A drone's forward radar has to look horizontally between the two front arms, but the only place to mount it is the upright end of an electronics box that stands at 45° to the flight direction. The end wall offers two M3 inserts, one 28 mm above the other. The radar weighs 45 g and measures 44 mm wide, 48 mm high and 13 mm deep; two M3 threads in its back lie 30 mm apart on a horizontal line. It should be fitted to its support first, and the support then screwed to the box with a straight key. Rain, spray and rotor vibration act on it. One per craft, 120 a year.

One bend in a flat blank makes the angle, so this is 1.5 mm 5052-H32 sheet, laser-cut, bent by 45° and powder-coated. The alloy bends well at the 1.5 mm inside radius and resists the wet.

The foot is 22 mm long, with its two 3.4 mm holes 16 mm from the bend line and 28 mm apart. The leaf is 50 mm long. Its holes, at 13 and 43 mm, place the radar from 6 to 50 mm along it, clear of the bend and backed to its far edge.

The radar leans over the foot, but its nearest corner stays about 10 mm from the axis of the foot screws, so a key goes straight in. The bracket is 44 mm high; the radar overhangs by 2 mm at top and bottom.

The part in CadQuery (millimetres):

```python
"""Radar bracket. Its foot lies along -x on the box's end, and its leaf stands out toward +z."""

import math
import cadquery as cq


def sin(angle):
    return math.sin(math.radians(angle))


def cos(angle):
    return math.cos(math.radians(angle))


def tan(angle):
    return math.tan(math.radians(angle))


CLEAR = {3: 3.4, 4: 4.5, 5: 5.5, 6: 6.6}  # ISO 273 clearance holes
ARM_ANGLE = 45
TRAY_T = 1.5
TRAY_BEND = 1.5
RADAR_SCREWS = 30
BRACKET_FOOT = 22
BRACKET_LEAF = 50
BRACKET_H = 44
BRACKET_SCREWS = (-16, 14)
BRACKET_RADAR = 28
BRACKET_RADAR_HOLES = [BRACKET_RADAR + s * RADAR_SCREWS / 2 for s in (-1, 1)]

leaf, face = cq.Vector(cos(ARM_ANGLE), 0, sin(ARM_ANGLE)), cq.Vector(-sin(ARM_ANGLE), 0, cos(ARM_ANGLE))
tip = leaf * BRACKET_LEAF
tip_top = tip + face * TRAY_T
inner = (-TRAY_T * tan(ARM_ANGLE / 2), TRAY_T)

foot_top = cq.Workplane("XY", origin=(0, 0, TRAY_T))
leaf_top = cq.Workplane(cq.Plane(origin=face * TRAY_T, xDir=leaf, normal=face))

bracket = (
    cq.Workplane("XZ")
    .polyline([(-BRACKET_FOOT, 0), (0, 0), (tip.x, tip.z), (tip_top.x, tip_top.z), inner, (-BRACKET_FOOT, TRAY_T)])
    .close()
    .extrude(BRACKET_H / 2, both=True)
    .edges(cq.selectors.NearestToPointSelector((0, 0, 0)))
    .fillet(TRAY_BEND + TRAY_T)
    .edges(cq.selectors.NearestToPointSelector((inner[0], 0, inner[1])))
    .fillet(TRAY_BEND)
    .copyWorkplane(foot_top)
    .pushPoints([(BRACKET_SCREWS[0], s * BRACKET_SCREWS[1]) for s in (-1, 1)])
    .hole(CLEAR[3], TRAY_T)
    .copyWorkplane(leaf_top)
    .pushPoints([(x, 0) for x in BRACKET_RADAR_HOLES])
    .hole(CLEAR[3], TRAY_T)
)

result = bracket
```
